An ER40 collet chuck needs a nut that pushes the collet into its socket and pulls it out again. Depths are in mm behind the collet's front face, with the collet seated and open.

- Holder nose: M50 x 1.5, end at 14.7, threaded for 19 behind that.
- Collet head: 30 degree a side cone, 33.4 across at the face, growing to 41; head ends at 7. Groove from 7 to 11.1, floor 36.2 across.
- In closing, the collet's diameter shrinks by 1 and the nut travels 4.4 toward the holder. It must not bottom.
- The collet is fitted by hand from behind and must stay in the loose nut. It may stick in its 8 degree socket.
- Wrench: for nuts 63 across with six slots, 7 wide; up to 240 N m, giving 24 kN of thrust.
- 10,000 rpm; unbalance 5 g mm at most.
- Coolant and chips; 2,000 a year.

Pushing needs a hard cone, and pulling needs something behind the collet's head. I turn the nut from quenched and tempered 42CrMo4 and nitride it, which is cool enough to leave the cut thread in shape. The seat is then ground; a 44 mm recess behind it frees the wheel.

The pulling is done by a lip 1.6 thick, starting 7.6 deep. Its 40.7 bore is 1.5 off centre, so it reaches 1.65 into the groove on one side, and the tilted head clicks past with 0.3 of squeeze. The lip's rear is at 9.2, which leaves 5.5 to the nose for 4.4 of travel.

The offset costs π x 20.35² x 1.6 x 1.5 x 0.00785 = 24.5 g mm. A crescent behind the lip, cut off centre the other way, brings this under 1.

At 27.5 long, the nut has 11.3 of full thread engaged when the collet is open. The slots are 3.5 deep and ramp out at the rear.

CAD program (build123d, mm):

```python
"""Nut."""

from math import radians, tan
from build123d import *

EDGE = 0.5
NOSE_D = 50
COLLET_FACE_D = 33.4
HEAD_SLOPE = tan(radians(30))
NUT_D, NUT_L, NUT_FACE_D, NUT_MOUTH_D, NUT_BLEND = 63, 27.5, 50.5, 34, 1
NUT_BEVEL = radians(30)
NUT_BEVEL_L = (NUT_D - NUT_FACE_D) / 2 * tan(NUT_BEVEL)
WRENCH_SLOTS, WRENCH_W, WRENCH_L, WRENCH_FLOOR = 6, 7, 15, 28
WRENCH_RAMP, WRENCH_BEVEL = 3, 30.8  # length of the ramp; height over the axis at which the rim's bevel begins
WRENCH_RUN = WRENCH_RAMP / (NUT_D / 2 - WRENCH_FLOOR)
LIP_FRONT, LIP_BACK, LIP_D, LIP_OFFSET, LIP_LEAD = 7.6, 9.2, 40.7, 1.5, 0.5  # the off-centre lip that pulls the collet out
SEAT_L, RECESS_D, RELIEF_D, RELIEF_W = 6, 44, 50.6, 4
BALANCE_D = 49.4  # cut as far off centre the other way, it deepens the relief on the lip's heavy side
SEAT_START = (NUT_MOUTH_D - COLLET_FACE_D) / 2 / HEAD_SLOPE
SEAT_D = COLLET_FACE_D + 2 * SEAT_L * HEAD_SLOPE
NUT_THREAD_END = LIP_BACK + RELIEF_W


def section(*points):
    """Half of an axial section, from its (diameter, z) corners."""
    return Polygon(*[(d / 2, z) for d, z in points], align=None)


def corners(sketch, *places):
    """The vertices of a section at these (diameter, z)."""
    return [sketch.vertices().sort_by_distance((d / 2, z))[0] for d, z in places]


def side(angle, height):
    """A plane so high over the axis that looks outward; its y runs along Z."""
    return Plane.XZ.rotated((0, 0, angle)).offset(height)


with BuildPart() as nut:
    with BuildSketch(Plane.XZ) as ring:
        section((NUT_MOUTH_D, 0), (NUT_FACE_D, 0), (NUT_D, -NUT_BEVEL_L), (NUT_D, -NUT_L), (NOSE_D, -NUT_L),
                (NOSE_D, -NUT_THREAD_END), (RELIEF_D, -NUT_THREAD_END), (RELIEF_D, -LIP_BACK),
                (NUT_MOUTH_D, -LIP_BACK), (NUT_MOUTH_D, -LIP_FRONT), (RECESS_D, -LIP_FRONT),
                (RECESS_D, -SEAT_L), (SEAT_D, -SEAT_L), (NUT_MOUTH_D, -SEAT_START))
        chamfer(corners(ring, (NUT_D, -NUT_L), (NOSE_D, -NUT_L)), EDGE)
        fillet(corners(ring, (NUT_D, -NUT_BEVEL_L)), NUT_BLEND)
    revolve(axis=Axis.Z)
    # Off-centre bore of the lip, with a lead-in for the collet's head
    with BuildSketch(Plane.XY.offset(-LIP_BACK)), Locations((LIP_OFFSET, 0)):
        Circle(LIP_D / 2)
    extrude(amount=LIP_BACK - LIP_FRONT, mode=Mode.SUBTRACT)
    chamfer(nut.edges(Select.LAST).group_by(Axis.Z)[0], LIP_LEAD)
    # Crescent that balances the lip
    with BuildSketch(Plane.XY.offset(-NUT_THREAD_END)), Locations((-LIP_OFFSET, 0)):
        Circle(BALANCE_D / 2)
    extrude(amount=RELIEF_W, mode=Mode.SUBTRACT)
    # Wrench slots: they ramp out at the rear, and their rims are bevelled
    for k in range(WRENCH_SLOTS):
        floor = side(360 / WRENCH_SLOTS * k, WRENCH_FLOOR)
        with BuildSketch(floor):
            SlotOverall(2 * WRENCH_L, WRENCH_W, rotation=90)
        extrude(amount=WRENCH_W, dir=floor.z_dir - floor.y_dir * WRENCH_RUN, mode=Mode.SUBTRACT)
        with BuildSketch(floor.offset(WRENCH_BEVEL - WRENCH_FLOOR - 1)):
            SlotOverall(2 * (WRENCH_L + WRENCH_RUN * (WRENCH_BEVEL - WRENCH_FLOOR)) - 2, WRENCH_W - 2, rotation=90)
        extrude(amount=2, taper=-45, mode=Mode.SUBTRACT)

result = nut.part
```
